Four lines, the thickest 6.5 mm and with plugs up to 20 mm across, run along the roll axis of a robot's forearm through the middle of its drive. They need a smooth tube that turns with the forearm and keeps them off the drive's hollow shaft. That shaft has a 36 mm bore and spins at up to 2,300 rpm. The datum is the front face of a floor in the forearm, 12 mm thick, with a 60 mm bore and a machined seat 86 mm across. The tube goes in from the front, through an 84 mm bore. Twelve M5 screws on a 72 mm circle pass this floor into the drive behind it. The spinning parts end 123.5 mm behind the datum. Each mouth takes a pressed plastic bush with a 28 mm bore, a collar 35 mm across and a spigot 31 mm across and 7 mm long. We build 300 robots a year, with one tube in each.

The tube has to pass a 20 mm plug beside the lines already in it, inside a 36 mm spinning bore. With 34 mm outside and 30 mm inside it has a 2 mm wall and runs 1 mm clear all round. It reaches 126 mm behind the datum, 130 mm overall with its flange, so its rear mouth stands 2.5 mm beyond the spinning parts and the bush's collar cannot touch them.

An 82 mm flange, 4 mm thick, lies on the floor and is held by the twelve screws that are there anyway. A 4 mm spigot in the 60 mm bore centres it, because the screw holes alone would let it shift by a quarter of the 1 mm gap. Each mouth is bored to 31 mm for 8 mm, a little deeper than the bush, which leaves 1.5 mm of wall at the rear.

It carries only the lines, so light 6061 does. It is turned in one piece from bar, which keeps tube and spigot on one axis.

CAD program (CadQuery, mm):

```python
"""J4 cable tube."""

import math
import cadquery as cq

LEAD = 0.8  # lead-in of seats and spigots
PLAY = 0.04  # a pilot's clearance, taken off the spigot

NECK_BORES = (60, 84)  # rear, front
J4_TUBE = (34, 30, 126, 82, 4)  # outside, bore, length behind the flange's seat, flange across and thick
J4_BUSH = (31, 7, 28, 35, 4, 3)  # in each of its mouths: its seat across and long, its bore, its collar across and high, its mouth's radius


def spigot(across, shoulder, end):
    """From its shoulder to its end: a spigot that slips into an H7 bore."""
    r, way = (across - PLAY) / 2, math.copysign(LEAD, end - shoulder)
    return [(r, shoulder), (r, end - way), (r - LEAD, end)]


J4_TUBE_BOLTS = (72, 12, 5.5)  # circle, count, clearance hole


def j4_tube_profile():
    (outside, bore, length, flange, thick), mouth, deep, edge = J4_TUBE, J4_BUSH[0] / 2, J4_BUSH[1] + 1, 0.3
    return [(mouth + edge, thick), (flange / 2, thick), (flange / 2, 0), *spigot(NECK_BORES[0], 0, -4), (outside / 2, -4), (outside / 2, edge - length),
            (outside / 2 - edge, -length), (mouth + edge, -length), (mouth, edge - length), (mouth, deep - length), (bore / 2, deep - length),
            (bore / 2, thick - deep), (mouth, thick - deep), (mouth, thick - edge)]


circle, count, clearance = J4_TUBE_BOLTS
result = (
    cq.Workplane("XZ")
    .polyline(j4_tube_profile())
    .close()
    .revolve(360, (0, 0, 0), (0, 1, 0))
    .faces(">Z")
    .workplane(origin=(0, 0, J4_TUBE[4]))
    .polarArray(circle / 2, 0, 360, count)
    .hole(clearance)
)
```
